Two outer side walls, left and right, close the insulation of a 450 °C oven and tie its structure together; 6,000 are needed a year. Each stands between a front frame and a back plate 251.2 mm apart, and between a pan and a deck 363.5 mm apart, with 30 mm of fibre board on its inner side. From the wall's centre, the joints lie 10 mm outboard: to frame and back at heights of ±150 mm, to the deck at 100.4 mm forward and 79.6 mm back, to the pan at 10.4 mm forward and 99.6 mm back. On the right, two door hooks 2 mm thick pass the front 11 mm outboard, at heights of 68 to 82 mm above and below centre, then drop and hold the door shut by their 4 mm barbs, which bear on the wall's front flange from behind; a 6 mm door switch sits 10 mm outboard and 94.75 mm below. On the left, the power switch's 4.5 mm lead passes the lower rear corner and comes up through the pan 68 mm forward of centre, in a grip 12.5 mm across; the 8 mm head of a foot's screw stands on the pan 46.4 mm forward and 10 mm outboard.

One blank serves both sides: turned over about its front-to-rear axis, the left wall becomes the right. The top and bottom flanges therefore carry the screw holes of both positions, and the few unused ones do no harm outside the insulation.

The wall is 1 mm galvanised sheet, laser-cut and bent, and needs no coating. All four edges are flanged outward by 17 mm. That keeps the inner face flat against the fibre board, stiffens a large thin panel and leaves every screw within reach from outside. The holes are 3.2 mm pilots in which tapping screws form their own thread.

The front flange has two slots, 4.8 x 14.4 mm, for the door's hooks and a 7 mm hole for the switch. The rear flange stops short of one corner and the flange beside it has a 36 mm notch, which lets the lead pass on the left; the notch also clears the head of the foot's screw.

The part in OpenSCAD (millimetres):

```openscad
// Oven side, drawn in the left wall's position: x = 0 is its outer face, -x is outboard, +y to the rear and +z up.
// Turned over for the right, its top becomes its bottom, so the door switch's hole is drawn above centre.
// The constants count from the product's left front corner, on the bench.

$fn = 96;
eps = 0.01;

THIN = 1;
PLATE = 1.5;
PILOT = 3.2;
PAN_Z = 33;
OVEN_X = 222;
OVEN_FRONT = 42;
FRAME_T = 0.8;
SHELL_HALF = 187;
SHELL_LIP = 17;
SHELL_Y = 294;
SHELL_SCREW = SHELL_HALF + 10;
DECK_Z = 398;
SHELL_Z = [PAN_Z, DECK_Z - PLATE];
SHELL_MID = [(OVEN_FRONT + FRAME_T + SHELL_Y) / 2, (SHELL_Z[0] + SHELL_Z[1]) / 2];
LATCH_X = 420;
LATCH_LIFT = 5;
CATCH_PITCH = 150;
CATCH_NECK = 8;
DOOR_SWITCH_Z = 120;
SWITCH_WAY = [19, 100];
SWITCH_NOTCH = [31, 57];

FRONT_FOOT_SCREW_Y = 122;
SIDE_FOOT_SCREW_Y = [158, 268];
DECK_SCREW_Y = [68, 248];
FRAME_SCREW_PITCH = 300;
SCREW_X = SHELL_HALF - SHELL_SCREW;
CATCH_Z = [for (side = [-1, 1]) SHELL_MID[1] + side * CATCH_PITCH / 2 - (CATCH_NECK + LATCH_LIFT + 1) / 2];  // the undersides of the two hooks' necks
CATCH_SLOT_X = [LATCH_X - 1.8, LATCH_X + 3];  // wider on the side to which the hooks swing

depth = SHELL_Y - OVEN_FRONT - FRAME_T;
height = SHELL_Z[1] - SHELL_Z[0];

function arc(c, r, from, to) =
    let (n = $fn / 4)
    [for (i = [0:n]) let (a = from + (to - from) * i / n) c + r * [cos(a), sin(a)]];

// A right-angled flange's section, inner radius t; its outer face lies on y = 0.
module flange(t = THIN) {
    bend = [-t, 2 * t];
    polygon(concat(
        [[t, 2 * t + eps]],
        arc(bend, 2 * t, 0, -90),
        [[-SHELL_LIP, 0], [-SHELL_LIP, t]],
        arc(bend, t, -90, 0),
        [[0, 2 * t + eps]]
    ));
}

module shell() {
    translate([0, -depth / 2 + 2 * THIN, -height / 2 + 2 * THIN])
        cube([THIN, depth - 4 * THIN, height - 4 * THIN]);

    // front
    translate([0, -depth / 2, -height / 2 + 2 * THIN])
        linear_extrude(height - 4 * THIN) flange();

    // back, short of the switch's notch
    back_start = SWITCH_NOTCH[1] - SHELL_MID[1] + 2 * THIN;
    translate([0, depth / 2, back_start])
        linear_extrude(height / 2 - 2 * THIN - back_start) mirror([0, 1]) flange();

    // bottom and top
    for (top = [0, 1])
        mirror([0, 0, top])
            translate([0, 0, -height / 2])
                rotate([90, 0, 0])
                    linear_extrude(depth - 4 * THIN, center = true) flange();
}

difference() {
    shell();

    // screws through the bottom and top
    for (y = concat(SIDE_FOOT_SCREW_Y, DECK_SCREW_Y))
        translate([SCREW_X, y - SHELL_MID[0], 0])
            cylinder(d = PILOT, h = height + 2, center = true);

    // screws through the front and back
    for (side = [-1, 1])
        translate([SCREW_X, 0, side * FRAME_SCREW_PITCH / 2])
            rotate([90, 0, 0])
                cylinder(d = PILOT, h = depth + 2, center = true);

    // room for the power switch's lead and a foot's screw, on the left
    notch = [SWITCH_WAY[1] - 8 - SHELL_MID[0], FRONT_FOOT_SCREW_Y + 6 - SHELL_MID[0]];
    translate([-SHELL_LIP - 1, notch[0], -height / 2 - 1])
        cube([SHELL_LIP + 1 - 3.3, notch[1] - notch[0], THIN + 1 + eps]);

    // door switch
    translate([SCREW_X, -depth / 2 - 1, SHELL_MID[1] - DOOR_SWITCH_Z])
        rotate([-90, 0, 0])
            cylinder(d = 7, h = THIN + 2);

    // door catches
    for (z = CATCH_Z)
        translate([OVEN_X + SHELL_HALF - CATCH_SLOT_X[1], -depth / 2 - 1, z - 0.2 - SHELL_MID[1]])
            cube([CATCH_SLOT_X[1] - CATCH_SLOT_X[0], THIN + 1 + eps, CATCH_NECK + LATCH_LIFT + 1.4]);
}
```
